The metal motor pads at the tips of a quadcopter's arms hit the ground first in a crash. They need a soft shoe that goes on from below by hand and stays on in flight.

Datum: the motor's axis at the pad's underside; x points to the arm's tip, in mm.

- The pad is 5 thick. Half widths before rounding: 6.5 at x = -15, 11 at -6.5, 8.5 at 0, 11 at 7 and 7 at 12. The rounded tip ends at x = 20.
- The arm continues inward from x = -15, about 12 wide.
- A 7.5 bore runs through the pad on the datum. A three-cornered vent, about 5 across, runs through it at x = 12 and must stay open.
- Four M3 motor screws have heads 5.7 in diameter against the underside, anywhere from a 16 to a 19 circle, at 45° to x. They must clamp metal only and stay reachable.
- The motor's base rests on the pad's top face.
- Outdoor knocks, grit and vibration.
- 2,000 a year, all alike.

At 2,000 identical pieces a year a simple mould pays, and TPU is tough and soft enough to take knocks. I shape the shoe for one cavity shut by a flat plate: the rim and the spigot have 1° of draft and nothing is undercut. The sprue feeds the middle of the underside, where the floor is closed.

A 1.4 mm rim follows the pad's outline and is open toward the arm. Its pocket is 4.4 mm deep, so it stops 0.6 mm short of the motor's face. The floor is 2.6 mm thick, with four slots 6.2 mm wide that let the screw heads bear on metal and leave them in reach. An M3 button head is 1.65 mm high, so in a 1.6 mm floor it would stand 0.05 mm proud, and steel would meet flat ground before the TPU did. The 2.6 mm floor sinks the heads by 0.95 mm and makes the whole shoe 7 mm high.

Two things hold it without screws. Four small ribs bite 0.3 mm into the pad's sides, with pointed tops as a lead-in. A hollow spigot, 7.9 mm at its foot, presses into the 7.5 mm bore. Its 1.5 mm wall can give, and its top is chamfered to find the hole.

CAD program (build123d, mm):

```python
"""Motor guard. A shoe round the motor pad; its origin lies on the motor's axis at the shoe's underside, 2.6 below the pad's."""

import math
from build123d import *

M3_HEAD_HOLE = 6.2
MOTOR_PAD = [(-27, 5.5, 60), (-15, 6.5, 8), (-6.5, 11, 4), (0, 8.5, 12), (7, 11, 4), (12, 7, 12), (25, 0, 4.5)]
MOTOR_CIRCLES, MOTOR_BORE = (16, 19), 7.5
VENT_AT, VENT_R, VENT_CORNER = 12, 3.5, 0.8
GUARD_RIM, GUARD_H, GUARD_START = 1.4, 7, -16
GUARD_DRAFT = 1
GUARD_FLOOR, GUARD_LEAD = 2.6, 0.3  # the floor sinks the motor's screw heads, 1.65 high, by 0.95
RIB_SIDES, RIB_AT = (1, 5), 0.3  # which sides of the pad, and how far along them
RIB_R, RIB_GRIP, RIB_LEAD = 0.7, 0.3, 1.2
SPIGOT_D, SPIGOT_H, SPIGOT_WALL, SPIGOT_LEAD = MOTOR_BORE + 0.4, 2.5, 1.5, 0.5
SIDES = (-1, 1)


def along(origin, heading, u, v=0):
    """The point u along a heading from origin, and v to the left of it."""
    c, s = math.cos(math.radians(heading)), math.sin(math.radians(heading))
    return origin[0] + u * c - v * s, origin[1] + u * s + v * c


def pairs(*points):
    """Each point on both sides of the centre line."""
    return [(x, side * y) for x, y in points for side in SIDES]


def both_halves(half):
    return half + [(x, -y, r) for x, y, r in reversed(half) if y]


def profile(corners):
    """A face through corners (x, y, radius)."""
    with BuildSketch(mode=Mode.PRIVATE) as sketch:
        with BuildLine():
            FilletPolyline([c[:2] for c in corners], radius=[c[2] for c in corners], close=True)
        make_face()
    face = sketch.face()
    return face if face.normal_at().Z > 0 else -face


def motor_openings(hole):
    """The four screw slots and the vent of a motor pad, about the motor's axis."""
    small, large = MOTOR_CIRCLES
    with BuildSketch(mode=Mode.PRIVATE) as sketch:
        with PolarLocations((small + large) / 4, 4, start_angle=45):
            SlotCenterToCenter((large - small) / 2, hole)
        add(profile([(*along((VENT_AT, 0), 120 * k, VENT_R), VENT_CORNER) for k in range(3)]))
    return sketch.sketch


def pointed_rib(radius, length, lead):
    """A round rib below z = 0, with a cone above it as its lead-in."""
    with BuildPart(mode=Mode.PRIVATE) as rib:
        Cylinder(radius, length, align=(Align.CENTER, Align.CENTER, Align.MAX))
        Cone(radius, 0, lead, align=(Align.CENTER, Align.CENTER, Align.MIN))
    return rib.part


def rib_place(side):
    """The centre of a rib that bites into one side of the motor pad."""
    (u0, v0, _), (u1, v1, _) = MOTOR_PAD[side:side + 2]
    return along((u0, v0), math.degrees(math.atan2(v1 - v0, u1 - u0)), RIB_AT * math.hypot(u1 - u0, v1 - v0), RIB_R - RIB_GRIP)


pad = profile(both_halves([(*MOTOR_PAD[0][:2], 0), *MOTOR_PAD[1:]]))
ribs, rib_top = pairs(*map(rib_place, RIB_SIDES)), GUARD_H - GUARD_LEAD - RIB_LEAD
outside, bore, lean = SPIGOT_D / 2, SPIGOT_D / 2 - SPIGOT_WALL, SPIGOT_H * math.tan(math.radians(GUARD_DRAFT))
with BuildPart() as guard:
    with BuildSketch():
        add(pad)
        offset(amount=GUARD_RIM)
    extrude(amount=GUARD_H, taper=GUARD_DRAFT)
    with BuildSketch(Plane.XY.offset(GUARD_H).reverse()):
        add(pad)
    extrude(amount=GUARD_H - GUARD_FLOOR, taper=GUARD_DRAFT, mode=Mode.SUBTRACT)
    chamfer(guard.faces().sort_by(Axis.Z)[-1].inner_wires()[0].edges(), GUARD_LEAD)
    with BuildSketch():
        add(motor_openings(M3_HEAD_HOLE))
    extrude(amount=GUARD_H, mode=Mode.SUBTRACT)
    with BuildSketch(Plane.XZ.shift_origin((0, 0, GUARD_FLOOR))):
        Polygon((bore, 0), (outside, 0), (outside - lean, SPIGOT_H - SPIGOT_LEAD), (outside - lean - SPIGOT_LEAD, SPIGOT_H), (bore + lean, SPIGOT_H), align=None)
    revolve(axis=Axis.Z)
    with Locations(*((x, y, rib_top) for x, y in ribs)):
        add(pointed_rib(RIB_R, rib_top, RIB_LEAD))
    split(bisect_by=Plane(Pos(X=GUARD_START) * Rot(Y=90 + GUARD_DRAFT)))

result = guard.part
```
